In a humanoid robot's trunk, a block at the upper left corner has to be tied to the upright column beside it. Design the tie.

Measure x outward from the block's end face, y from the trunk's mid-depth, z from the tie's mid-height.
- Block face at x = 0, with M2.5 threads, 6 mm deep, at y = ±23, z = ±8. The face is flat to y = ±32 and z = ±12.75.
- Column face at x = 37.75, 25 mm wide, taking M3 screws at y = ±4, z = 2.5. These go in from the block's side, before the block is fitted.
- Load at the column: 54 N in or out, and 56 N up or down.
- It should be light; the robot is short of mass.
- Two a year, with no press tools.

The block's screws are 46 mm apart and the column's only 8, so the tie has to narrow from one to the other. One strip of 3 mm 5052-H32, bent four times, does it: two pads on the block, two legs, and a flat root on the column. This alloy takes the 3 mm inside bend radius.

The up-and-down load bends the legs edgewise, so I make them 23 mm high at the block and taper them to 13 mm at the root. Two windows in each leg leave a 5 mm middle bar and rims of 2.2 mm or more, which keeps metal at the edges where it works. The windows stop 6.5 mm short of the bends so that bending doesn't pull them out of shape.

The root is flat to y = ±7.5, enough for the 5.5 mm screw heads. All holes are drilled after bending, so bend error doesn't move them.

The part in CadQuery (millimetres):

```python
"""Posture wing: the tie between the block and the column. Here x starts at the trunk's middle, so the block's end face lies at x = 84.75; y and z are the brief's."""

import math
import cadquery as cq

CLEAR = {2: 2.2, 2.5: 2.7, 3: 3.4, 4: 4.5}
SMALL_LONG, SMALL_DEEP, SMALL_HEAD = 46.5, 34, 11.25
SMALL_END_HOLES = (16, 12)
COLUMN_X = 135
COLUMN = 25
SEAT_SCREW_Y = SMALL_DEEP / 2 + SMALL_END_HOLES[1] / 2
WING_SCREW_Y = 4
WING_SCREW_UP = 2.5
BEAM_EYE_X = 49.5
WING_THICK = 3
WING_BEND = 3
WING_ROOT_WIDE = 13
WING_BAR = 5
WING_RIM = 2.5
WING_ROOT_X = COLUMN_X - COLUMN / 2 - WING_THICK / 2
POSTURE_TAIL = BEAM_EYE_X + SMALL_LONG - SMALL_HEAD
POSTURE_PATH = [(POSTURE_TAIL + WING_THICK / 2, 31), (POSTURE_TAIL + WING_THICK / 2, 15.5), (WING_ROOT_X, 11.5)]
POSTURE_WIDE = 23
Z = cq.Vector(0, 0, 1)


def polar(r, angle):
    return cq.Vector(r * math.cos(math.radians(angle)), r * math.sin(math.radians(angle)), 0)


def heading(a, b):
    return math.degrees(math.atan2(b.y - a.y, b.x - a.x))


def outline(plane, *corners):
    """A flat shape through corners (x, y) or (x, y, radius)."""
    points, runs = [cq.Vector(c[0], c[1], 0) for c in corners], []
    for k, p in enumerate(points):
        r = corners[k][2] if len(corners[k]) > 2 else 0
        u, v = (points[k - 1] - p).normalized(), (points[(k + 1) % len(points)] - p).normalized()
        half = u.getAngle(v) / 2
        runs.append([p + u * (r / math.tan(half)), p + (u + v).normalized() * (r / math.sin(half) - r), p + v * (r / math.tan(half))] if r else [p])
    sketch = cq.Workplane(plane).moveTo(runs[0][-1].x, runs[0][-1].y)
    for run in runs[1:] + runs[:1]:
        sketch = sketch.lineTo(run[0].x, run[0].y)
        if len(run) == 3:
            sketch = sketch.threePointArc(run[1], run[2])
    return sketch.close()


def wing_leg(path):
    """A wing's leg between its two bends: start, direction, length and the bends' angles (left is positive)."""
    a, b, c = [cq.Vector(x, y, 0) for x, y in path]
    turns = [heading(b, c) - heading(a, b), -90 - heading(b, c)]
    backs = [(WING_BEND + WING_THICK / 2) * math.tan(math.radians(abs(t) / 2)) for t in turns]
    way = (c - b).normalized()
    return b + way * backs[0], way, (c - b).Length - sum(backs), turns


def wing_edges(long, wide):
    """Along the leg, on one side of its middle bar: the waisted edge and the window."""
    top, root = wide / 2, WING_ROOT_WIDE / 2
    knee, bar, clear = 0.62 * long, WING_BAR / 2, 2 * WING_THICK + 0.5  # the windows stop short of the bends
    return [(0, top), (knee, top - 1), (long, root)], [(clear, bar, 1.5), (long - clear, bar, 1), (knee, top - 1 - WING_RIM, 1.5), (clear, top - WING_RIM, 1.5)]


path = POSTURE_PATH
wide = POSTURE_WIDE

start, way, long, turns = wing_leg(path)
line = [cq.Vector(x, y, 0) for x, y in [*path, (WING_ROOT_X, 0)]]
aims = [heading(line[0], line[1]), heading(line[0], line[1]) + turns[0] / 2, -90 - turns[1] / 2, -90]
faces = []
for side in (1, -1):
    face = []
    for p, aim, t in zip(line, aims, [0, *turns, 0]):
        q = p + polar(side * WING_THICK / 2 / math.cos(math.radians(t / 2)), aim + 90)
        face.append((q.x, q.y, WING_BEND + WING_THICK * (side * t < 0) if t else 0))
    faces.append(face)
edge, window = wing_edges(long, wide)

strut = outline(cq.Plane.XY(), *faces[1], *reversed(faces[0])).extrude(wide / 2, both=True)
for up in (1, -1):
    leg = cq.Plane(origin=start, xDir=way, normal=way.cross(Z) * up)
    waist = outline(leg, *edge, (long + 20, edge[-1][1]), (long + 20, wide), (0, wide))
    strut = strut.cut(waist.extrude(20, both=True))
    strut = strut.cut(outline(leg, *window).extrude(WING_THICK, both=True))

seat_screws = (
    cq.Workplane("YZ", origin=(POSTURE_TAIL, 0, 0))
    .pushPoints([(SEAT_SCREW_Y, end * SMALL_END_HOLES[0] / 2) for end in (-1, 1)])
    .circle(CLEAR[2.5] / 2)
    .extrude(WING_THICK)
)
wing_screw = (
    cq.Workplane("YZ", origin=(WING_ROOT_X - WING_THICK / 2, 0, 0))
    .center(WING_SCREW_Y, WING_SCREW_UP)
    .circle(CLEAR[3] / 2)
    .extrude(WING_THICK)
)
strut = strut.cut(seat_screws).cut(wing_screw)

result = strut.mirror("XZ", union=True)
```
